- Function: collects the torque of three small planet gears and passes it to a gearmotor's output shaft.
- Datum: on the shaft axis, 0.1 mm above the planets' upper faces, z toward the output.
- The planets are 3 mm thick with 2.2 mm bores. They run 5.75 mm from the axis, at 0°, 117.4° and 242.6°. Their upper faces carry small moulding scars.
- The steel shaft is 3.97 mm in diameter, with two opposite flats 1.3 mm from its axis between z = 0 and z = 3. The carrier must be fixed on it.
- A bush ends at z = 3.2, and a sun gear turns up to z = -0.2. Ribs stand around at a radius of 9.5 mm.
- Torque: 0.19 N m with the output held; otherwise up to 159 rpm.
- Enclosed, room temperature.
- Quantity: 20,000 a year.

Torque enters at three pins and leaves through a bore only 3 mm long, so the bore decides the material. Shared by two flats, 0.19 N m presses the plastic with about 42 N/mm² at their edges; a single flat would double that. Glass-filled PA6 holds this where plain acetal would have little in hand.

Each 2 mm pin takes 190 / (3 x 5.75) = 11 N. That force acts 1.6 mm from the pin's root, giving 22 N/mm² in bending.

The disc has an 8 mm radius and clears the ribs. Small bosses, 0.4 mm high, hold it off the planets' scars, and a central boss gives the bore its full 3 mm. The bore is 0.05 mm under size for a press fit; more would strain a stiff, filled plastic. Injection moulding forms disc, pins and flats together, parted at the disc.

CAD program (CadQuery, mm):

```python
"""Output carrier."""

import math

import cadquery as cq

LIGHT_PRESS = 0.05
AXLE_FLAT = 1.3
PLANET_M, SUN_TEETH, PLANET_TEETH, RING_TEETH, PLANET_W = 0.5, 10, 13, 36, 3  # two planetary stages
ORBIT = PLANET_M * (SUN_TEETH + PLANET_TEETH) / 2
PLANET_ANGLES = [360 * k / (SUN_TEETH + RING_TEETH) for k in (0, 15, 31)]  # where sun and ring both mesh
PLANET_PIN = 2
CARRIER_R = 8
PLANET_SEAT = 0.4  # bosses keep the carriers' discs clear of the gears' gates
CARRIER_T = 3
OUTPUT_D = 3.97


def d_section(diameter, fit, flat=AXLE_FLAT, flats=1):
    """The bore for a shaft with a flat toward +y, or two; fit is its play, or its interference if negative."""
    y = flat + fit / 2 + diameter / 2
    return (
        cq.Sketch()
        .circle((diameter + fit) / 2)
        .push([(0, y), (0, -y)][:flats])
        .rect(diameter, diameter, mode="s")
        .reset()
    )


def planet_spots():
    return [(ORBIT * math.cos(math.radians(a)), ORBIT * math.sin(math.radians(a))) for a in PLANET_ANGLES]


def carrier_disc(thickness):
    """A disc whose three bosses stand on z = 0, with a planet pin below each."""
    pins = cq.Workplane("XY").pushPoints(planet_spots()).circle(PLANET_PIN / 2).extrude(-(PLANET_W + 0.1))
    bosses = cq.Workplane("XY").pushPoints(planet_spots()).circle(PLANET_PIN / 2 + 0.45).extrude(PLANET_SEAT)
    return (
        cq.Workplane("XY", origin=(0, 0, PLANET_SEAT))
        .circle(CARRIER_R)
        .extrude(thickness - PLANET_SEAT)
        .union(bosses)
        .union(pins)
        .faces("<Z")
        .edges()
        .chamfer(0.2)
    )


bore = cq.Workplane("XY").placeSketch(d_section(OUTPUT_D, -LIGHT_PRESS, flats=2)).extrude(CARRIER_T)

result = (
    carrier_disc(CARRIER_T)
    .union(cq.Workplane("XY").circle(3).extrude(PLANET_SEAT))
    .cut(bore)
)
```
